The rear half of a quadcopter's body joins both rear arms to the legs, battery bay and front half. Datum: floor under the rotors' centre; x left, y aft, z up; mm.

- Front half: meets at y −58 and laps 16 inside; its screw bosses are at x ±25 and ±65, y −50.
- Arm brackets, 69 × 21 × 35 each: fold axes through (±111, 103, 274), leaning 10.5° forward. Arms fold forward beside the body. Two M3 screws hold each bracket, driven up through the belly.
- Leg sockets: centred at (±50, 10) under the belly, z 245; M3 on 30 squares.
- Battery bay below: screws at x ±64, y 42, 105, 178. Its leads rise at (0, 20).
- Circuit board at z 256: 45 square round (0, 45).
- Deck plate at z 286: screws at (±44, 10).
- Cables run inside to all four arms: three to each rear arm and two to each front arm, up to 3.4 thick.
- Lid, 158 wide: screws at (±70, 147).
- Load: 44 N upward at each of (±362, 352).
- Rain may get in.
- 120 a year.

Each rotor bends its bracket's seat with 44 N × 251 mm = 11 N m across the body. A thin shell alone would flex there, so bulkheads at y 81 and 160 stand either side of the brackets and carry that moment across. A third, 2.8 mm thick and without a middle window, stands over the leg sockets. Two 2 mm keels run forward from the bulkhead at y 81 and take the legs' fore-and-aft moment.

Pockets, ribs and bosses face many ways, and 120 a year do not pay for a mould, so the half is sintered in PA12. The skin is 1.4 mm. Each bracket stands on its pocket's floor, with 0.2 mm for epoxy at its ends and outer face and 0.4 mm above.

Ahead of the shoulders the body narrows to 186 mm, where the folded arms lie. The leg pads rise 7 mm above the belly's outer face to spread the screws' load. Each compartment has 4 mm drains, and a 5 mm collar round the battery leads' hole keeps bilge water off the socket below.

The model, in build123d:

```python
"""Hull rear."""

import functools
import math
from build123d import *

HULL_WALL, NOSE_WALL = 1.4, 1.1  # ahead of the first bulkhead the skin carries no flight load
BELLY_Z, PLAN_Z = 245, 305
HULL_PLAN = [(0, -331, 12, 37), (103, -281, 18, 9), (127, -188, 50, 2), (127, -110, 10, 2), (93, -68, 10, 1), (93, 65, 10, 0), (123, 88, 10, 0), (123, 163, 12, 3), (72, 197, 30, 6), (0, 224, 70, 0)]
CHIN_R = 140  # the nose's radius grows to this at the belly
DECK_LINE = [(-340, 292), (-305, 304), (-275, 312), (-235, 321), (-180, 329), (-130, 333), (-90, 333), (-10, 329), (85, 321), (170, 318), (240, 316)]  # y, height in the middle
DECK_CROWN = 500  # radius across the deck
BELLY_FLAT = 74
BELLY_TUCK = [(-340, 44), (-200, 38), (-100, 34), (20, 10), (100, 4), (240, 4)]  # y, rise of the belly at x = 140
DECK_EDGE, BELLY_EDGE = 5, 8
SPLIT_Y = -58  # two halves, lapped, bonded and screwed, to suit the sintering chamber
FRAME_T, COAMING = 1.6, 6  # flanges, and the rim that hangs round the opening
BULKHEADS = [(-181, 284, 2.4, 24), (-103.5, 284, 2.4, 24), (10, 274, 2.8, 0), (81, 276, 2.4, 24), (160, 276, 2.4, 24)]
BULKHEAD_CAP = (35, 7, 2.5)  # a flange that keeps the top edge from buckling; half length, width, height
KEEL_X, KEEL_T, KEEL_Z, KEEL_CAP = 51, 2, 274, (7, 2)  # two keels lead the legs' fore-and-aft moment to the arms' bulkheads; inner face, thickness, top, flange
LAP_TOP = 314
LAP_SCREWS = [(s * x, SPLIT_Y + 8) for x in (25, 65) for s in (1, -1)]
DRAIN_D, DRAINS = 4, [(68, -150), (68, -85), (68, -22), (68, 72), (68, 92), (66, 166)]  # in each compartment, clear of the battery bay
LEAD_HOLE, LEAD_COLLAR = (13, 13.5, 26), 5  # for the battery's leads; half width, from, to; its collar keeps bilge water off the socket
HARNESS_X, HARNESS_WAYS = 77, {y: z for (y, *_), z in zip(BULKHEADS[1:], (270, 302, 263))}  # windows in the bulkheads, y: height
PILOT, CLEAR_M3, BOSS_D = 2.3, 3.4, 7.5  # for 2.9 thread-forming and M3 screws
LID_PLAN = [(0, -309, 24), (79, -276, 14), (79, 174, 14), (0, 214, 70)]
LID_T, LID_LAP = 1.6, 15
SEAL_T = 2.8
LID_SCREWS = [(s * 70, y) for y in (-262, -70, 147) for s in (1, -1)]
HUMP = [(-340, 0), (-165, 0), (-125, 0.1), (-85, 0.48), (-36, 1), (34, 1), (70, 0.66), (102, 0.14), (128, 0), (240, 0)]  # y, share of the full height
HUMP_TOP, HUMP_FOOT, HUMP_Z = 22, 66, 356
ARMS = {"front": dict(pivot=(115, -124, 300), lean=4, way=-1, top=(350, -352, 381), heading=-42.6, cant=-2, dihedral=2, esc=-217, keel=0.36, heel=0, button=11,
                      rows=[(-320, 47, 274, 314), (-250, 47, 282, 320), (-180, 45, 296, 326), (-70, 32, 313, 336), (-45, 35, 315, 338), (-20, 48, 317, 339)]),
        "rear": dict(pivot=(111, 103, 274), lean=10.5, way=1, top=(362, 352, 389), heading=42.4, cant=2, dihedral=4, esc=-233, keel=0.43, heel=14, button=17,
                     rows=[(-350, 50, 253, 303), (-280, 47, 268, 314), (-190, 42, 290, 326), (-70, 29, 317, 342), (-45, 33, 321, 345), (-20, 48, 324, 347)])}
PIN_HEAD = 10
LOCK_X = 45
DISC_SPRING = (12.5, 6.2, 0.7)
JAW_TOP, JAW_UPPER, JAW_LOWER, JAW_BOTTOM, JAW_BOSS = 15.5, 11.3, -12.5, -16.5, -19  # heights of the arm bracket's two jaws and its boss, along the fold axis from the pivot
JAW_Y = 6.5
MOUTH_Y = -12.2
EAR_Y = -10
JAW_X = (-9, 52)
EAR_X = -16.5
LUG_GAP = 4
CLEVIS_SCREWS, CLEVIS_GRIP = [(17, -5, JAW_BOSS), (45, -9.8, JAW_BOTTOM)], 4  # driven up through the belly; x, y, seat
BUTTON_D = 8
BARREL_HEAD = (9.5, 1)
BOND = 0.2  # line of gap-filling epoxy
SKID_AT, SPLAY = (206, 10, 14), 34
SOCKET_HOLES = 15
SOCKET_PAD = 7
LEG_RUN = (BELLY_Z - SKID_AT[2]) / math.cos(math.radians(SPLAY))
SOCKET_X = SKID_AT[0] - LEG_RUN * math.sin(math.radians(SPLAY))
BAY_SCREWS = [(s * 64, y) for y in (42, 105, 178) for s in (1, -1)]
DECK_Z = 286
DECK_SCREWS = [(s * 44, y) for y, *_ in BULKHEADS[:3] for s in (1, -1)]
POWER_AT = (0, 45, 256)
POWER_HOLES = 22.5
DIPOLE, UPRIGHT_AT, CROSSED_AT = (8, 62), (48, -232, 248), (-42, -252, 253)  # one link antenna stands and one lies across, so that neither has its null ahead or astern
POSTS = [(s * 42, y) for y in (-72, -129) for s in (1, -1)]
POST_PAD = 3
PAYLOAD_SOCKET_Y = -150


def smooth(rows, x, k=1):
    """Column k of a table at x, on a curve that passes through the rows and never overshoots them."""
    rates = [(b[k] - a[k]) / (b[0] - a[0]) for a, b in zip(rows, rows[1:])]
    slopes = [rates[0], *(2 * p * q / (p + q) if p * q > 0 else 0 for p, q in zip(rates, rates[1:])), rates[-1]]
    i = min(max(sum(r[0] <= x for r in rows) - 1, 0), len(rows) - 2)
    h = rows[i + 1][0] - rows[i][0]
    t = (x - rows[i][0]) / h
    return (1 + 2 * t) * (1 - t) ** 2 * rows[i][k] + t * (1 - t) ** 2 * h * slopes[i] + t * t * (3 - 2 * t) * rows[i + 1][k] + t * t * (t - 1) * h * slopes[i + 1]


def steps(a, b, n):
    return [a + (b - a) * i / n for i in range(n + 1)]


def four(x, y):
    return [(x, y), (-x, y), (-x, -y), (x, -y)]


def both_sides(half):
    return list(half) + [(-x, y, r) for x, y, r in half[::-1] if x]


def rounded(corners, z=0.0, inset=0.0):
    """A closed outline through (x, y, radius), anticlockwise, with each corner rounded; inset shrinks it all round."""
    edges, ends = [], []
    for (ax, ay, _), (bx, by, r), (cx, cy, _) in zip(corners[-1:] + corners[:-1], corners, corners[1:] + corners[:1]):
        b = Vector(bx, by, z)
        p, q = (Vector(ax, ay, z) - b).normalized(), (Vector(cx, cy, z) - b).normalized()
        half, way, mid = math.acos(p.dot(q)) / 2, 1 if q.cross(p).Z > 0 else -1, (p + q).normalized()
        b += mid * (way * inset / math.sin(half))
        r = max(r - way * inset, 0.5) if r else 0
        ends.append((b + p * (r / math.tan(half)), b + mid * (r / math.sin(half) - r), b + q * (r / math.tan(half)), r))
    for (a, m, b, r), after in zip(ends, ends[1:] + ends[:1]):
        edges += ([Edge.make_three_point_arc(a, m, b)] if r else []) + [Edge.make_line(b, after[0])]
    return Wire(edges)


def prism(corners, z0, z1, inset=0.0):
    return Solid.extrude(Face(rounded(corners, z0, inset)), (0, 0, z1 - z0))


def along_y(corners, y0, y1, inset=0.0):
    """An outline of (x, z, radius), drawn out along y."""
    return Plane.XZ * prism(corners, -y1, -y0, inset)


def oblong(x0, x1, y0, y1, r=0):
    return [(x0, y0, r), (x1, y0, r), (x1, y1, r), (x0, y1, r)]


def slab(x0, x1, y0, y1, z0, z1, r=0):
    return prism(oblong(x0, x1, y0, y1, r), z0, z1)


def post(x, y, z0, z1, d):
    return Solid.make_cylinder(d / 2, z1 - z0, Plane((x, y, z0)))


def twin(solids):
    """Features of the left side, and the same on the right."""
    return [*solids, *(s.mirror(Plane.YZ) for s in solids)]


def hinge(end):
    a = ARMS[end]
    return Pos(*a["pivot"]) * Rot(a["lean"], 0, 0) * Rot(0, 0, 90 * a["way"])


def at_hinge(end, solids):
    return [hinge(end) * (s.mirror(Plane.XZ) if ARMS[end]["way"] > 0 else s) for s in solids]


DIPOLES = [Pos(*UPRIGHT_AT), Pos(*CROSSED_AT) * Rot(0, 90, 0)]


def deck_z(x, y):
    return smooth(DECK_LINE, y) - x * x / (2 * DECK_CROWN)


def lid_z(x, y):
    """The lid's top: it follows the deck, and rises to a flat hump that carries a satellite receiver."""
    t = min(max((HUMP_FOOT - abs(x)) / (HUMP_FOOT - HUMP_TOP), 0), 1)
    low = deck_z(x, y) + SEAL_T + LID_T
    return low + (HUMP_Z - low) * smooth(HUMP, y) * t * t * (3 - 2 * t)


def on_lid(x, y):
    """A place on the lid's top, square to it."""
    return Location(Plane((x, y, lid_z(x, y)), z_dir=(deck_z(x - 1, y) - deck_z(x + 1, y), deck_z(x, y - 1) - deck_z(x, y + 1), 2)))


@functools.cache
def under(height, lift, half=140, across_by=4, along_by=20):
    """All that lies under the surface height(x, y) + lift."""
    wires = []
    for y in steps(DECK_LINE[0][0], DECK_LINE[-1][0], along_by):
        top = [Vector(x, y, height(x, y) + lift) for x in steps(-half, half, across_by)]
        box = [top[-1], Vector(half, y, 200), Vector(-half, y, 200), top[0]]
        wires.append(Wire([Edge.make_spline(top, parameters=list(range(across_by + 1))), *(Edge.make_line(a, b) for a, b in zip(box, box[1:]))]))
    return Solid.make_loft(wires)


def over_belly(lift):
    """All that lies over the belly, which is flat in the middle and tucks up toward the sides."""
    wires, z = [], BELLY_Z + lift
    for y in steps(BELLY_TUCK[0][0], BELLY_TUCK[-1][0], 8):
        rise = smooth(BELLY_TUCK, y)
        sides = [Edge.make_bezier((s * BELLY_FLAT, y, z), (s * (BELLY_FLAT + 140) / 2, y, z), (s * 140, y, z + rise)) for s in (1, -1)]
        box = [(140, y, z + rise), (140, y, 360), (-140, y, 360), (-140, y, z + rise)]
        wires.append(Wire([Edge.make_line((-BELLY_FLAT, y, z), (BELLY_FLAT, y, z)), sides[0], *(Edge.make_line(a, b) for a, b in zip(box, box[1:])), sides[1]]))
    return Solid.make_loft(wires)


def hull_plan(z, wall):
    """The hull's outline at height z: each side leans in by its own amount."""
    depth, sides = PLAN_Z - BELLY_Z, []
    for (ax, ay, _, lean), (bx, by, _, _) in zip(HULL_PLAN, HULL_PLAN[1:]):
        n = Vector(by - ay, ax - bx).normalized()
        sides.append((n.X, n.Y, n.dot(Vector(ax, ay)) - lean * (PLAN_Z - z) / depth - wall * math.hypot(1, lean / depth)))
    sides = [(1, 0, 0), *sides, (1, 0, 0)]
    half = [((c * e - b * f) / (a * e - b * d), (a * f - c * d) / (a * e - b * d), row[2] - math.copysign(wall, a * e - b * d if row[0] else 1))
            for (a, b, c), (d, e, f), row in zip(sides, sides[1:], HULL_PLAN)]
    if z < BELLY_Z:
        half[0] = (*half[0][:2], CHIN_R - wall)
    return rounded(both_sides(half), z)


def rim(shape, way):
    """The edges where the sides meet the faces that look up (1) or down (-1)."""
    edges = [e for f in shape.faces() if way * f.normal_at().Z > 0.8 for e in f.edges()]
    return [e for e in edges if sum(e.is_same(other) for other in edges) == 1]


def hull_body(wall=0.0):
    with BuildPart() as body:
        add(Solid.make_loft([hull_plan(z, wall) for z in (BELLY_Z - 5, 340)], ruled=True))
        add(under(deck_z, -wall), mode=Mode.INTERSECT)
        add(over_belly(wall), mode=Mode.INTERSECT)
        top, bottom = rim(body.part, 1), rim(body.part, -1)
        fillet(bottom, BELLY_EDGE - wall)
        fillet([e for e in body.edges() if any(e.is_same(t) for t in top)], DECK_EDGE - wall)
    return body.part


def clevis_outline(x0=JAW_X[0]):
    """Seen from outside, with a boss under the lower jaw for one screw. From EAR_X it is the back, whose ear stops the folded arm."""
    x, x1, r = CLEVIS_SCREWS[0][0], JAW_X[1], 3.5
    return [(x0, JAW_BOTTOM, 2), (x - 7.5, JAW_BOTTOM, r), (x - 4.5, JAW_BOSS, 1), (x + 4.5, JAW_BOSS, 1), (x + 7.5, JAW_BOTTOM, r), (x1, JAW_BOTTOM, 2), (x1, JAW_TOP, 2), (x0, JAW_TOP, 2)]


def hull_frame():
    """What stands in the hull's room: bulkheads, keels, the lid opening's rim, the flanges of the split, the battery leads' collar, housings for the clevises (the arm brackets), antenna holders, pads and bosses."""
    floor, parts = BELLY_Z - 2, []
    cap_x, cap_w, cap_h = BULKHEAD_CAP
    for y, middle, t, _ in BULKHEADS:
        web = [(140, floor, 0), (140, 345, 0), (65, 345, 0), (65, middle + 15, 0), (50, middle, 0)]
        parts += [along_y(both_sides(web), y - t / 2, y + t / 2), slab(-cap_x, cap_x, y - cap_w / 2, y + cap_w / 2, middle - cap_h, middle, 3)]
    parts += prism(both_sides(LID_PLAN), 290, 345, LID_LAP - FRAME_T).cut(under(deck_z, -COAMING)).solids()
    parts.append(along_y(both_sides([(140, floor, 0), (140, 345, 0), (82, 345, 0), (82, 254, 8)]), SPLIT_Y - FRAME_T, SPLIT_Y))
    parts += twin([slab(78, 140, SPLIT_Y - FRAME_T, SPLIT_Y + FRAME_T, LAP_TOP + 1, 345)])
    (y0, *_), (y1, *_), (keel_w, keel_h) = BULKHEADS[1], BULKHEADS[3], KEEL_CAP
    parts += twin([slab(KEEL_X, KEEL_X + KEEL_T, y0, y1, floor, KEEL_Z), slab(KEEL_X, KEEL_X + keel_w, y0, y1, KEEL_Z - keel_h, KEEL_Z)])
    parts.append(prism(oblong(-LEAD_HOLE[0], LEAD_HOLE[0], *LEAD_HOLE[1:], 4), floor, BELLY_Z + HULL_WALL + LEAD_COLLAR, -HULL_WALL))
    for end in ARMS:
        parts += twin(at_hinge(end, [slab(EAR_X - 2, JAW_X[1] + 6.5, -13, 20, JAW_BOTTOM - 2.5, JAW_TOP + 2), slab(-56, 0, MOUTH_Y - 2, 20, JAW_LOWER - HULL_WALL, JAW_UPPER + BOND + HULL_WALL),
                                     *(post(x, y, z - CLEVIS_GRIP, z, 10) for x, y, z in CLEVIS_SCREWS)]))
    parts += twin([slab(SOCKET_X - 21, SOCKET_X + 21, SKID_AT[1] - 20, SKID_AT[1] + 20, floor, BELLY_Z + SOCKET_PAD, 4)])
    parts += [post(x, y, floor, DECK_Z, BOSS_D) for x, y in DECK_SCREWS]
    parts += [post(x, y + POWER_AT[1], floor, POWER_AT[2], BOSS_D) for x, y in four(POWER_HOLES, POWER_HOLES)]
    parts += [post(x, y, floor, BELLY_Z + 7.5, BOSS_D) for x, y in BAY_SCREWS]
    parts += twin([slab(POSTS[0][0] - 13, POSTS[0][0] + 13, POSTS[2][1] - 13, SPLIT_Y - 1, floor, BELLY_Z + POST_PAD)])
    parts += [on_lid(x, y) * post(0, 0, -12, -3, BOSS_D) for x, y in LID_SCREWS]
    x, y, z = CROSSED_AT
    parts += [post(*UPRIGHT_AT[:2], floor, UPRIGHT_AT[2] + 16, DIPOLE[0] + 3), *(slab(x + s, x + s + 4, y - 6, y + 6, floor, z) for s in (12, DIPOLE[1] - 16))]
    return parts


def hull_openings():
    low, cuts = BELLY_Z - 3, [prism(both_sides(LID_PLAN), 303, 350, LID_LAP)]
    for end in ARMS:
        cuts += twin(at_hinge(end, [
            Pos(0, 0, BOND) * along_y(clevis_outline(), -24, JAW_Y + BOND, -BOND), Pos(0, 0, BOND) * along_y(clevis_outline(EAR_X), -24, EAR_Y, -BOND),  # the clevis stands on its pocket's floor
            slab(-56, LOCK_X + 2, MOUTH_Y, 30, JAW_LOWER, JAW_UPPER + BOND), slab(LOCK_X, LOCK_X + 9, EAR_Y + 0.5, 30, -LUG_GAP - 0.4, LUG_GAP + 0.4),  # the slot that the arm's root swings in
            post(0, 0, 0, 45, PIN_HEAD + 0.8), post(0, 0, -60, JAW_BOTTOM + 1, DISC_SPRING[0] + 1.5), post(LOCK_X, 0, 0, 45, BUTTON_D + 0.8), post(LOCK_X, 0, -60, 0, BARREL_HEAD[0] + 0.8),
            *(hole for x, y, z in CLEVIS_SCREWS for hole in (post(x, y, -60, z + 1, CLEAR_M3), post(x, y, -60, z - CLEVIS_GRIP, 6.6)))]))
    cuts += twin([along_y(oblong(HARNESS_X - 8, HARNESS_X + 8, z - 8.5, z + 8.5, 5), y - 3, y + 3) for y, z in HARNESS_WAYS.items()])
    cuts += [along_y(oblong(-w, w, 253, middle - 7, 6), y - t, y + t) for y, middle, t, w in BULKHEADS if w]
    cuts += twin([post(SOCKET_X + SOCKET_HOLES, SKID_AT[1] + s * SOCKET_HOLES, 303, 350, 9) for s in (1, -1)])  # notches for the driver
    cuts += twin([post(SOCKET_X + x, SKID_AT[1] + y, low, BELLY_Z + SOCKET_PAD + 1, CLEAR_M3) for x, y in four(SOCKET_HOLES, SOCKET_HOLES)])
    cuts += [post(x, y, DECK_Z - 10, DECK_Z + 1, PILOT) for x, y in DECK_SCREWS]
    cuts += [post(x, y + POWER_AT[1], POWER_AT[2] - 9.5, POWER_AT[2] + 1, PILOT) for x, y in four(POWER_HOLES, POWER_HOLES)]
    cuts += [post(x, y, low, BELLY_Z + 10, PILOT) for x, y in BAY_SCREWS] + [post(x, y, low, BELLY_Z + POST_PAD + 1, CLEAR_M3) for x, y in POSTS]
    cuts += [on_lid(x, y) * post(0, 0, -9, 0, 3.5) for x, y in LID_SCREWS]
    cuts += [slab(-LEAD_HOLE[0], LEAD_HOLE[0], *LEAD_HOLE[1:], low, BELLY_Z + 12, 4), post(0, PAYLOAD_SOCKET_Y, low, BELLY_Z + 3, 12.2)]  # battery leads, payload socket
    cuts += twin([post(x, y, low, BELLY_Z + 3, DRAIN_D) for x, y in DRAINS] + [slab(KEEL_X - 1, KEEL_X + KEEL_T + 1, y - 3, y + 3, BELLY_Z + HULL_WALL, BELLY_Z + 5) for y in (-22, 72)])
    cuts += [post(x, y, low, BELLY_Z + 3, CLEAR_M3) for x, y in LAP_SCREWS]
    cuts += [slab(x - 1.5, x + 1.5, y, y + 24, low, BELLY_Z + 3, 1) for x in steps(-24, 24, 6) for y in (-240, -38)]  # vents and drains
    cuts += [place * post(0, 0, 0, DIPOLE[1], DIPOLE[0] + BOND) for place in DIPOLES]
    return cuts


@functools.cache
def hull():
    with BuildPart() as room:
        add(hull_body(HULL_WALL))
        add(hull_body(NOSE_WALL).split(Plane((0, BULKHEADS[0][0] - 8, 0), z_dir=(0, -1, 0))))
        add(hull_frame(), mode=Mode.SUBTRACT)
    with BuildPart() as shell:
        add(hull_body())
        add(room.part, mode=Mode.SUBTRACT)
        add([on_lid(x, y) * post(0, 0, -6, -LID_T, BOSS_D - 0.5) for x, y in LID_SCREWS])  # the lid stops on these, with its seal squeezed
        add(hull_openings(), mode=Mode.SUBTRACT)
    return shell.part


with BuildPart() as half:
    add(hull())
    split(bisect_by=Plane((0, SPLIT_Y, 0), z_dir=(0, 1, 0)))

result = half.part
```
